This is the fixed base of a bag opening gripper. It carries two swinging jaw levers and their air cylinder.

Datum: left pivot on the front face, X right, Y up, in mm.
- Pivot studs at (0, 0) and (56.5, 0): 10 mm spigots 5.5 long, 18 mm feet, clamped from behind.
- Cylinder anchor, an M6 bolt, at (-50, 207). It takes 188 N along Y, 22 in front of the face.
- Host: two M8 bolts at x = -35.25 and 38.25, at y = 236.75 or 249.25.
- Switch bracket: M4 at (68.5, 33) and (68.5, 51).
- Nameplate, 46 x 45, centred on (-101, 79.5), with 2 mm rivets at (-120, 98) and (-82, 61).
- Spare threads: M6 at (-4, 222), (22, 222), (68.5, 201) and (68.5, 219); M5 at (0, 180) and (18, 180).

The left jaw's mounting plate crosses the frame's plane. Its top corner swings about the left pivot from (-10.5, -48.5) to (-47, -15.6).

Keep it light. We need 120 a year.

Everything bolts to one flat face, so the frame is one plate of 6 mm S355, cut by laser. All holes are then machined in one set-up, which keeps the two pivots true to each other. At 6 mm the plate is just thicker than the 5.5 mm spigots, so the stud screws clamp the plate and don't bottom on the stud.

The cylinder's 188 N acts 25 mm from the plate's mid-plane. If the 24.5 mm left rail takes it all, the stress beside the M6 thread is 188 × 25 / (18.5 × 6² / 6) = 42 MPa, far below yield. That leaves room for a 93 × 186 mm window, which saves about 0.75 kg. A 26.5 mm tongue reaches into it for the two M5 threads.

The nameplate sits on a wing to the left. Its lower edge rises at 26°, because a level edge would be struck by the opening jaw. At full opening the jaw's corner clears it by 5.5 mm. Zinc plating guards the steel.

The part in build123d (millimetres):

```python
"""Frame. The origin is the left pivot on the back face; the front face, the brief's datum, lies on Z = 6."""

import math
from build123d import *

EDGE_BREAK = 0.5
CLEARANCE = {3: 3.4, 5: 5.5, 6: 6.6, 8: 9}  # holes for metric screws
PIVOT_PITCH = 56.5
FRAME_T = 6
FRAME_LEFT, FRAME_RIGHT, FRAME_BOTTOM, FRAME_TOP = -62, 81.5, -30.5, 266.5
HEAD_RIGHT, HEAD_R = 74.5, 8
SHOULDER_Y, SHOULDER_RISE, CORNER_R = 205, 5, 3
HEEL_X, HEEL_Y = 46.5, -11
WING_LEFT, WING_TOP, WING_FOOT, WING_SLOPE = -149.5, 152.5, 40.5, 26
WINDOW_X, WINDOW_W, WINDOW_BOTTOM, WINDOW_TOP, WINDOW_R = 9, 93, 28, 214, 10
TONGUE_W, TONGUE_END, TONGUE_R = 26.5, 169, 1
MOUNT_AT, MOUNT_PITCH, MOUNT_D = (1.5, 243), (73.5, 12.5), CLEARANCE[8]  # two M8 bolts of the bag applicator, at either of two heights
HEAD_TAP_Y, HEAD_TAP_PITCH = 222, 26
TONGUE_TAP_Y, TONGUE_TAP_PITCH = 180, 18
RAIL_X, RAIL_TAP_PITCH, SHOULDER_TAP_Y, BRACKET_TAP_Y = 68.5, 18, 210, 42
ANCHOR = (-50, 207)
PLATE_AT = (-101, 79.5)
PLATE_HOLES = [(-19, 18.5), (19, -18.5)]
RIVET_D = 2
BORE = 10


def polar(radius, angle, centre=(0, 0)):
    return (centre[0] + radius * math.cos(math.radians(angle)), centre[1] + radius * math.sin(math.radians(angle)))


def pair(pitch, centre=(0, 0), angle=0):
    return [polar(side * pitch / 2, angle, centre) for side in (-1, 1)]


def corners(sketch, *points):
    return [sketch.vertices().sort_by_distance((*point, 0))[0] for point in points]


def top_face(part):
    return part.faces().filter_by(Plane.XY).sort_by(Axis.Z)[-1]


PIVOTS = [(0, 0), (PIVOT_PITCH, 0)]
MOUNT_HOLES = [hole for column in pair(MOUNT_PITCH[0], MOUNT_AT) for hole in pair(MOUNT_PITCH[1], column, 90)]
RIVET_HOLES = [(PLATE_AT[0] + x, PLATE_AT[1] + y) for x, y in PLATE_HOLES]
FRAME_TAPS = {
    6: pair(HEAD_TAP_PITCH, (WINDOW_X, HEAD_TAP_Y)) + pair(RAIL_TAP_PITCH, (RAIL_X, SHOULDER_TAP_Y), 90) + [ANCHOR],
    5: pair(TONGUE_TAP_PITCH, (WINDOW_X, TONGUE_TAP_Y)),
    4: pair(RAIL_TAP_PITCH, (RAIL_X, BRACKET_TAP_Y), 90),
}


def frame_outline():
    toe = (WING_LEFT + (WING_FOOT - FRAME_BOTTOM) / math.tan(math.radians(WING_SLOPE)), FRAME_BOTTOM)
    head = [(HEAD_RIGHT, FRAME_TOP), (FRAME_LEFT, FRAME_TOP)]
    rest = [(FRAME_LEFT, WING_TOP), (WING_LEFT, WING_TOP), (WING_LEFT, WING_FOOT), toe, (HEEL_X, FRAME_BOTTOM),
            (FRAME_RIGHT, HEEL_Y), (FRAME_RIGHT, SHOULDER_Y), (HEAD_RIGHT, SHOULDER_Y + SHOULDER_RISE)]
    with BuildSketch(mode=Mode.PRIVATE) as window:
        with Locations((WINDOW_X, WINDOW_TOP)):
            Rectangle(WINDOW_W, WINDOW_TOP - WINDOW_BOTTOM, align=(Align.CENTER, Align.MAX))
            Rectangle(TONGUE_W, WINDOW_TOP - TONGUE_END, align=(Align.CENTER, Align.MAX), mode=Mode.SUBTRACT)
        rows = window.vertices().group_by(Axis.Y)
        fillet(rows[0] + rows[-1], WINDOW_R)
        fillet(corners(window, *pair(TONGUE_W, (WINDOW_X, TONGUE_END))), TONGUE_R)
    with BuildSketch(mode=Mode.PRIVATE) as outline:
        Polygon(*head, *rest, align=None)
        fillet(corners(outline, *head), HEAD_R)
        fillet(corners(outline, *rest), CORNER_R)
        add(window.sketch, mode=Mode.SUBTRACT)
    return outline.sketch


with BuildPart() as frame:
    extrude(frame_outline(), FRAME_T)
    chamfer(top_face(frame).edges(), EDGE_BREAK)
    with Locations(Pos(0, 0, FRAME_T)):
        for d, places in [(MOUNT_D, MOUNT_HOLES), (BORE, PIVOTS)]:
            with Locations(*places):
                CounterSinkHole(d / 2, d / 2 + EDGE_BREAK, counter_sink_angle=90)
        for d, places in [*FRAME_TAPS.items(), (RIVET_D, RIVET_HOLES)]:
            with Locations(*places):
                Hole(d / 2)

result = frame.part
```
